A standing platform's tread plate overhangs the channels that carry it, and someone will step on that edge.

- Job: carry the plate's edge from the channel's side; 600 a year.
- The channel's outer face is 40 mm high and upright. Its top is level with the underside of the plate.
- The plate is 3 mm aluminium. Its edge turns down into a 51 mm skirt, and the bend's inner radius begins 68 mm out from the channel.
- A 4.8 mm blind rivet holds the plate, 42 mm out from the channel.
- Load: 1,500 N at the outer end.
- Nothing may show below the skirt. Damp air.

Sawn 30 x 40 x 3 tube in S235 does this with one cut length and one hole. At 40 mm high it matches the channel, so it sits flush with the channel's top under the plate, can be welded at its sides and underside, where no bead lifts the plate, and stays hidden behind the 51 mm skirt. Against the damp it is painted together with the channel, after welding.

It is 68 mm long and so stops where the plate's bend begins; a longer one would foul the inner radius.

Strength doesn't decide the size. A full step at the end gives 1,500 x 68 = 102 N m at the weld, and with a section modulus of 3,830 mm³, corner radii included, that is 27 MPa in the tube. The weld works harder, because the top is left open: the straight parts of the sides and underside, with a 2 mm throat, have a modulus of 1,140 mm³, and that is 90 MPa, still well below the 235 MPa at which S235 yields. The 30 mm width gives the plate a flat seat round the rivet.

The 4.9 mm rivet hole goes through the top wall only. The rivet sets inside the tube, and the underside stays closed.

The model, in CadQuery:

```python
"""Outrigger. The origin is at the tube's middle: the channel's outer face is at y = -34, the plate's underside at z = 20."""

import cadquery as cq

TUBE_R = 4  # outer corner radius of the tube
TREAD = 3  # thickness of the aluminium tread plate
TRACK_H = 40
TRACK_Y = 158
DECK_Y = 232
BEAM_W = 30
BEAM_WALL = 3
BEAM_Y = DECK_Y - 2 * TREAD
RIVET_HOLE = 4.9
OUTRIGGER_RIVET_Y = 200


def box_tube(w, h, wall, length):
    """Rectangular tube along y about its middle, w along x and h along z."""
    bore = (
        cq.Workplane("XY")
        .box(w - 2 * wall, length, h - 2 * wall)
        .edges("|Y")
        .fillet(TUBE_R - wall)
    )
    return cq.Workplane("XY").box(w, length, h).edges("|Y").fillet(TUBE_R).cut(bore)


rivet_hole = (
    cq.Workplane("XY", origin=(0, OUTRIGGER_RIVET_Y - (BEAM_Y + TRACK_Y) / 2, 0))
    .circle(RIVET_HOLE / 2)
    .extrude(TRACK_H)
)
beam = box_tube(BEAM_W, TRACK_H, BEAM_WALL, BEAM_Y - TRACK_Y).cut(rivet_hole)

result = beam
```
